A laser seam tracker, 0.4 kg, rides beside a robot's welding torch. We need the piece that joins it to a link plate already clamped on the torch.

The datum is the lower edge of the tracker's rear face, on its centreline. That face is 36 mm wide and 66 mm high, with two M4 threads on the centreline, 16 and 52 mm up. The link plate stands at right angles to it, 15 mm to one side. Its two 4.5 mm holes lie 4 mm behind the tracker's face, 12 and 62 mm below the datum. The torch nozzle runs parallel to the face, its axis 34 mm behind, and is 26 mm across.

Spatter flies here, and crashes bend things, so it should be cheap to replace. We build 1,500 robots a year.

A straight piece of 30 × 8 mm flat bar does this with no bending or milling. Half its width is the 15 mm to the link plate, and half its thickness is the 4 mm to the plate's holes. Those screws therefore enter the middle of the bar's edge, in M4 threads 8.5 mm deep.

Two countersunk 4.5 mm holes take the tracker's screws from behind. Their heads lie flush, and the bar's back stays 13 mm clear of the nozzle.

The bar is sawn to 208 mm; it runs on 74 mm below the lower link screw. 6061 keeps the weight on the torch low: 30 × 8 × 208 mm is about 0.13 kg. The holes are drilled in a jig, so that every bar fits, and the bar is left bare. The jig does not set the tracker's aim: the M4 screws have 0.5 mm of play in the link plate's holes, and over the 50 mm between them the bar can tilt 0.6° either way. The tracker is therefore calibrated to the torch again whenever the bar is changed.

The model, in FreeCAD:

```python
"""Tracker bar."""

import FreeCAD as App
import Part
from FreeCAD import Vector
from math import radians, tan

CLAMP_HALF = 15
BAR_THICK, BAR_TOP, BAR_BOTTOM, BAR_SCREWS = 8, 72, -136, (-12, -62)
M4_PITCH, M4_DRILL = 0.7, 3.3  # ISO 261


def countersunk(at, way, d, depth, head):
    """A through hole with a 90 degree countersink."""
    sink = (head - d) / 2
    hole = Part.makeCylinder(d / 2, depth, at, way)
    return [Part.makeCone(head / 2, d / 2, sink, at, way), hole]


def tapped(at, way, d, depth, drill, pitch):
    """A thread at its outer diameter, and the drilled hole below it."""
    drilled = depth + 2 * pitch
    return [
        Part.makeCylinder(d / 2, depth, at, way),
        Part.makeCylinder(drill / 2, drilled, at, way),
        Part.makeCone(drill / 2, 0, drill / 2 * tan(radians(20)), at + way * drilled, way),
    ]


bar = Part.makeBox(BAR_THICK, 2 * CLAMP_HALF, BAR_TOP - BAR_BOTTOM, Vector(0, -CLAMP_HALF, BAR_BOTTOM))

cuts = []

# tracker screws
for z in (16, 52):
    cuts += countersunk(Vector(BAR_THICK, 0, z), Vector(-1, 0, 0), 4.5, BAR_THICK + 0.3, 9)

# link screws
for z in BAR_SCREWS:
    cuts += tapped(Vector(BAR_THICK / 2, CLAMP_HALF, z), Vector(0, -1, 0), 4, 8.5, M4_DRILL, M4_PITCH)

for cut in cuts:
    bar = bar.cut(cut)

result = bar.removeSplitter()
Part.show(result)
```
